A wooden serving tray, up to 500 mm across, must turn level on a steel spindle, without grease. Design the hub that joins them. Heights are from the steel plate on which the hub stands and turns.

- Spindle: 23.9 mm across up to 24 mm, a cone to 28 mm, then 19.9 mm across up to 90.4 mm, where a fixed washer closes it. Leave 0.3 to 0.6 mm of end play.
- Tray: flat underside at 67 mm, 28 mm centre hole, top of the wood at the hole at 89.5 mm. Four pilot holes on a 62 mm circle are 13 mm deep.
- Fixed housing: 50 mm bore up to 47.5 mm, 82 mm bore up to 65.5 mm.
- Load: 62 N down, or 43 N with 6 Nm of tilt.
- The rim may rise and fall by 1 mm.
- The tray is lowered on by hand, unseen.
- 60 a year.

Acetal runs dry on stainless steel and turns well from bar, so the bush is one piece of it, 90 mm long. That leaves 0.4 mm of end play and stands 0.5 mm proud of the wood, so the washer can touch only acetal.

The bores are 24 and 20 mm, with 0.1 mm of play. They bear near both ends over an 84 mm span, so a rim 226 mm out moves only 0.27 mm each way. Tilt puts about 81 N on each band, or 0.2 MPa.

The lower end is a ring from 36 to 45 mm across. Its small radius keeps turning light. Inside it a funnel catches the spindle from 8 mm aside.

The flange is 78 mm across and 18 mm thick, so a 30 mm screw, countersunk from below, enters the tray by 12.5 mm. The barrel, 46 mm across, clears the housing by 2 mm. Thrust face and both bores are turned in one chucking.

CAD program (FreeCAD, mm):

```python
"""Bush."""

import math

import FreeCAD as App
import Part
from FreeCAD import Vector

LOW_BORE, TOP_BORE, JOURNAL_L, TAPER_L = 24, 20, 24, 4  # stepped, so that the tray drops on freely and meets both journals at once
END_PLAY = 0.4
CHAMFER = 0.5
BUSH_D, FUNNEL_D = 46, 36  # the ring between them carries the tray; the funnel finds the spindle
FLANGE_D, FLANGE_T = 78, 18
SLEEVE_D, SLEEVE_PLAY, SLEEVE_PROUD = 28, 0.4, 0.5  # where the bush passes through the tray
TRAY_GAP = 1.5
SCREW_D = 4
SCREW_SUNK = 0.5
SCREW_CLEAR = 4.5
SINK_D = 2 * (SCREW_D + SCREW_SUNK)
BUSH_SCREWS = 4
BUSH_RING = 31
GRIP_T = 1
FOOT_H = 18
PLATE_SEAT = 9
PEDESTAL_H = 56.5
LOWER_H = 16
HUB_H = 6.5
SPINDLE_Z = GRIP_T + PLATE_SEAT
PEDESTAL_Z = GRIP_T + FOOT_H
HUB_Z = PEDESTAL_Z + PEDESTAL_H + TRAY_GAP
LOWER_Z = HUB_Z + HUB_H
WASHER_Z = LOWER_Z + LOWER_H + SLEEVE_PROUD + END_PLAY
SPINDLE_L = WASHER_Z - SPINDLE_Z
FLANGE_TOP = HUB_Z - SPINDLE_Z
BUSH_L, FLANGE_Z = SPINDLE_L - END_PLAY, FLANGE_TOP - FLANGE_T
SLEEVE_R = (SLEEVE_D - SLEEVE_PLAY) / 2
BARREL = [(BUSH_D / 2 - CHAMFER, 0), (BUSH_D / 2, CHAMFER), (BUSH_D / 2, FLANGE_Z), (FLANGE_D / 2, FLANGE_Z)]
SLEEVE = [(FLANGE_D / 2, FLANGE_TOP), (SLEEVE_R, FLANGE_TOP), (SLEEVE_R, BUSH_L - CHAMFER), (SLEEVE_R - CHAMFER, BUSH_L)]
BORE = [(FUNNEL_D / 2, 0), (LOW_BORE / 2, (FUNNEL_D - LOW_BORE) / 2), (LOW_BORE / 2, BUSH_L - JOURNAL_L - TAPER_L), (TOP_BORE / 2, BUSH_L - JOURNAL_L), (TOP_BORE / 2, BUSH_L)]

points = [Vector(r, 0, z) for r, z in BARREL + SLEEVE + BORE[::-1]]
profile = Part.Face(Part.makePolygon(points + points[:1]))
bush = profile.revolve(Vector(0, 0, 0), Vector(0, 0, 1), 360)

# the screws enter from the underside of the flange
for i in range(BUSH_SCREWS):
    angle = 2 * math.pi * i / BUSH_SCREWS
    pos = Vector(BUSH_RING * math.cos(angle), BUSH_RING * math.sin(angle), FLANGE_Z)
    bush = bush.cut(Part.makeCylinder(SCREW_CLEAR / 2, FLANGE_T, pos))
    bush = bush.cut(Part.makeCone(SINK_D / 2, 0, SINK_D / 2, pos))

result = bush
Part.show(result)
```
